- End plate of a ball launcher's frame: it carries two folding wings, the ball column and the net's middle mast. 3,000 a year.
- Datum: midway between the wing pivots, x across, z up.
- Wing pivots: M5 at (±111, 0). The legs are 10 mm tubes, centred 10 behind the inner face. A leg folded upright must be stopped there.
- Wing rests: M3 at (±152, 0), 3.5 tapping screws at (±152, -21).
- Basket: M4 at (±111, -21).
- Frame rails: M4 at (±61, -2) and (±61, -21).
- Column: 2.9 screws at (±15, 26); it lifts out upward, close to the inner face.
- Mast: M4 at (0, -3) and (0, -28). A bump on it brings 17.6 N m, tipping it fore and aft.

All the interfaces lie in one plane, so this is a sheet part: 2 mm S235, laser-cut, bent and powder-coated. At 3,000 a year a stamping die wouldn't pay.

The mast's moment twists the plate between the middle and the rails, half to each side. The plate is 89 mm high there, so 8,800 / (89 x 2² / 3) gives about 75 MPa.

Two top flanges, 14 mm deep, point inward. Their outer ends stand at x ±106, exactly one tube radius inside the pivots, so an upright wing leg comes to rest against them and needs no extra stop. Between x -52 and 52 there is no flange; otherwise the column couldn't be lifted out.

The lower edge slopes up toward the ends, where only the wing rests need metal. Small reliefs at the flange ends keep the bends from tearing.

CAD program (FreeCAD, mm):

```python
"""Rear plate. Its y is the brief's z plus 198, so the wing pivots lie at y = 198. The outer face lies in z = 0; the top flanges point inward, to -z."""

import math

import FreeCAD as App
import Part
from FreeCAD import Vector

CLEAR = 3.2
M3_CLEAR, M4_CLEAR, M5_CLEAR = 3.4, 4.5, 5.2
SHEET, SHEET_R = 2, 2
PLATE_X, PLATE_TOP, PLATE_END_Z, PLATE_KNEE, PLATE_BOTTOM, REAR_TOP = 158, 207, 163, 62, 145, 234
PLATE_FLANGE = 14
FLANGE_FROM = 52
PIVOT_X, PIVOT_Z, LOW_ROW, STOP_X, BRACKET_SCREW_X = 111, 198, 177, 152, 61
BRACKET_ROWS = (196, LOW_ROW)
HOOK_X = 30
HOOK_BOLTS = (BRACKET_ROWS[0], 184)
COLLAR_Z = 224
COLLAR_SCREW_X = 15
WING_D = 10
MAST_BOLTS = (195, 170)


def outline(*corners):
    """A polygon; a third number rounds that corner."""
    points = [Vector(corner[0], corner[1], 0) for corner in corners]
    arcs, ends = [], []
    for i, (x, y, *radius) in enumerate(corners):
        p = points[i]
        if not radius:
            arcs.append(None)
            ends.append((p, p))
            continue
        r = radius[0]
        back = (points[i - 1] - p).normalize()
        ahead = (points[(i + 1) % len(points)] - p).normalize()
        half = back.getAngle(ahead) / 2
        first = p + back * (r / math.tan(half))
        last = p + ahead * (r / math.tan(half))
        middle = p + (back + ahead).normalize() * (r / math.sin(half) - r)
        arcs.append(Part.Arc(first, middle, last).toShape())
        ends.append((first, last))
    edges = []
    for i, arc in enumerate(arcs):
        edges.append(Part.LineSegment(ends[i - 1][1], ends[i][0]).toShape())
        if arc:
            edges.append(arc)
    return Part.Face(Part.Wire(edges))


def mirrored(*corners):
    """The right half of an outline, from the bottom up, and its mirror image."""
    return outline(*corners, *[(-x, *rest) for x, *rest in reversed(corners)])


STOP_END = PIVOT_X - WING_D / 2  # an upright wing meets the end of the top flange


def plate_corners(top):
    """The right half of a hinge plate's face, up to its flange."""
    shoulder = [(PLATE_X, PLATE_TOP, 3)] + ([(PLATE_X - 15, PLATE_TOP), (PIVOT_X + 12, top, 5)] if top > PLATE_TOP else [])
    return [(PLATE_KNEE, PLATE_BOTTOM), (PLATE_X, PLATE_END_Z, 4), *shoulder]


def plate_holes(front):
    holes = [(PIVOT_X, PIVOT_Z, M5_CLEAR), (PIVOT_X, LOW_ROW, M4_CLEAR), (STOP_X, PIVOT_Z, M3_CLEAR), (STOP_X, LOW_ROW, 3.8), *[(BRACKET_SCREW_X, z, M4_CLEAR) for z in BRACKET_ROWS]]
    if front:
        holes += [(HOOK_X, z, M4_CLEAR) for z in HOOK_BOLTS]
    else:
        holes += [(COLLAR_SCREW_X, COLLAR_Z, CLEAR)]
    return [(s * x, z, d) for x, z, d in holes for s in (-1, 1)] + [(0, z, M4_CLEAR) for z in MAST_BOLTS if not front]


def flange_spans(front):
    """Where the top flanges start and end in x: two on this plate; with front set, for the plate at the frame's other end, one unbroken flange"""
    return [(-STOP_END, STOP_END)] if front else [(-STOP_END, -FLANGE_FROM), (FLANGE_FROM, STOP_END)]


def flat_plate(top, front):
    root = top - SHEET - SHEET_R
    below, through = -SHEET - 1, SHEET + 2
    plate = mirrored(*plate_corners(top)).extrude(Vector(0, 0, -SHEET))
    cuts = []
    for start, end in flange_spans(front):
        cuts.append(Part.makeBox(end - start + 2 * SHEET, top + 1 - root, through, Vector(start - SHEET, root, below)))
        for x in (start - SHEET, end):  # bend reliefs
            cuts.append(Part.makeBox(SHEET, top - root + 1, through, Vector(x, root - 1, below)))
    for x, z, d in plate_holes(front):
        cuts.append(Part.makeCylinder(d / 2, through, Vector(x, z, below)))
    return plate.cut(cuts)


top = REAR_TOP
front = False

outer = SHEET + SHEET_R
flange = outline((top - outer, 0), (top, 0, outer - 0.01), (top, -PLATE_FLANGE), (top - SHEET, -PLATE_FLANGE), (top - SHEET, -SHEET, SHEET_R - 0.01), (top - outer, -SHEET))
upright = App.Rotation(Vector(1, 1, 1), 120)  # x to y, y to z, z to x
flanges = []
for start, end in flange_spans(front):
    bend = flange.extrude(Vector(0, 0, end - start))
    bend.Placement = App.Placement(Vector(start, 0, 0), upright)
    flanges.append(bend)

result = flat_plate(top, front).fuse(flanges).removeSplitter()
Part.show(result)
```
